A trailing swivel wheel supports each front corner of a lawn mower. Needed: the piece between its vertical stem and its wheel. Heights are from the ground, distances rearward from the stem's axis.

- Stem: an 11.9 mm spigot below a 16 mm shoulder, whose face is at 88 mm.
- Wheel: 80 mm across, 30 wide, on an M8 bolt at 40 mm height and 40 mm back. Hub and spacers make a stack 42 mm wide.
- The assembly swivels endlessly and must stay within the wheel's own circle, 80 mm about the stem.
- Loads: 210 N upward at the wheel, and 70 N sideways at the ground.
- Wet clippings must not jam the wheel, and hands touch the piece during cleaning.
- 2,400 a year.

The wheel needs a leg on each side and a crown across the top. One strip of 3 mm stainless 304, cut by laser and bent to a U, gives all three without a seam. It needs no coating, and tumbling takes the sharp edges off.

The inside is 42 mm wide, to match the hub stack. The crown's underside lies at 85 mm, and its nearest edge clears the tyre by 7 mm, so clippings can fall out. The legs are 42 mm wide at the top and lean back to the bolt, where they are rounded.

The crown has a 12.2 mm hole for the stem's spigot, which is then welded. Each side carries half of both loads: 35 × 86.5 + 105 × 22.5 = 5,390 N mm of bending and 105 × 40 = 4,200 N mm of twist. On the 30 mm of sheet beside the hole that makes about 145 MPa combined, some 70% of the yield strength.

The part in FreeCAD (millimetres):

```python
"""Caster fork."""

import FreeCAD as App
import Part
from FreeCAD import Vector

CASTER_R = 40
TRAIL = 40
FORK_T, FORK_INSIDE, FORK_TOP = 3, 42, 88  # sheet thickness, width inside, height of the crown's top


def rounded_block(width, top, r):
    """A long block along y, from z = 0 up to top, with its two upper edges rounded."""
    block = Part.makeBox(width, 120, top, Vector(-width / 2, -60, 0))
    edges = [e for e in block.Edges
             if abs(e.CenterOfMass.z - top) < 0.01 and abs(e.CenterOfMass.y) < 0.01]
    return block.makeFillet(r, edges)


low, knee = CASTER_R - 11, FORK_TOP - 2 * FORK_T - 2

# The bent sheet, with the inner radius equal to its thickness
outside = rounded_block(FORK_INSIDE + 2 * FORK_T, FORK_TOP, 2 * FORK_T)
inside = rounded_block(FORK_INSIDE, FORK_TOP - FORK_T, FORK_T)
sheet = outside.cut(inside)

# The outline seen from the side, reaching past the crown's top
outline = [(-16, FORK_TOP + 5), (-16, knee), (TRAIL - 7, low), (TRAIL + 18, low), (26, knee), (26, FORK_TOP + 5)]
points = [Vector(-30, y, z) for y, z in outline]
side = Part.Face(Part.makePolygon(points + points[:1])).extrude(Vector(60, 0, 0))
feet = [e for e in side.Edges
        if abs(e.CenterOfMass.z - low) < 0.01 and abs(e.CenterOfMass.x) < 0.01]
side = side.makeFillet(11, feet)

fork = sheet.common(side)

# Holes for the stem and the axle
stem = Part.makeCylinder(12.2 / 2, FORK_TOP + 10)
axle = Part.makeCylinder(8.3 / 2, 60, Vector(-30, TRAIL, CASTER_R), Vector(1, 0, 0))
fork = fork.cut(stem).cut(axle)

result = fork.removeSplitter()
Part.show(result)
```
